A 25 kg control drawer runs on two bought ball slides under the deck of a rail cart. Something has to hold each slide's fixed rail at its front and rear screw.

- The screws are M4, 300 below the deck's underside, and enter the slide from the side away from the drawer.
- The rail is 45 high, and its back must lie flat against the support.
- Ahead of the front screw, an end plate stands 31 away. Behind the rear screw, a cross member's flat back stands 20 away and can be used.
- With the drawer fully out, a front support carries 225 N downward. Allow for a 200 N sideways knock at the slide.

Four places a cart, left and right, 240 pieces a year. I'd like a single part number.

The sideways knock sets the size: 200 N × 300 mm = 60 N m at the deck. Equal angle 40 x 40 x 4 in S235 has a section modulus of about 1,560 mm³, so it sees 38 MPa. A flat bar would be limp in one direction.

I saw it to 330, which runs 30 past the screw and backs the rail's full height; the rail reaches only 22.5 below its screw. The hole is 4.5 mm for M4 and sits in the middle of one leg. From there the angle reaches 20 each way, so it touches the cross member at the rear and clears the end plate at the front.

An angle with one hole would come in left and right hands. I drill the same hole 30 from both ends instead. Turned end for end, the piece becomes its own opposite hand, and one part number fits all four places. The front pair is welded to the deck, the rear pair to the cross member.

CAD program (build123d, mm):

```python
"""Hanger, upright, its lower end on z = 0 and its upper end at the deck's underside. DECK_TOP, SLIDE_Z and HANGER_LOW are heights above the top of the track's rails."""

from build123d import *

CLEARANCE = {3: 3.2, 4: 4.5, 6: 6.6, 10: 11, 8: 9, 12: 13.5, 16: 17.5}  # screw holes
PLATE = 10
DECK_TOP = 500
DECK_UNDER = DECK_TOP - PLATE
SLIDE_Z = 190
HANGER_W, HANGER_T, HANGER_LOW = 40, 4, 160
HANGER_L = DECK_UNDER - HANGER_LOW
HANGER_HOLES = (SLIDE_Z - HANGER_LOW, HANGER_L - SLIDE_Z + HANGER_LOW)  # drilled at both ends, so that one piece serves left and right

with BuildPart() as hanger:
    with BuildSketch():
        Rectangle(HANGER_W, HANGER_T, align=Align.MIN)
        Rectangle(HANGER_T, HANGER_W, align=Align.MIN)
    extrude(amount=HANGER_L)
    with Locations(*[Plane.YZ * Pos(HANGER_W / 2, z) for z in HANGER_HOLES]):
        Hole(CLEARANCE[4] / 2)

result = hanger.part
```
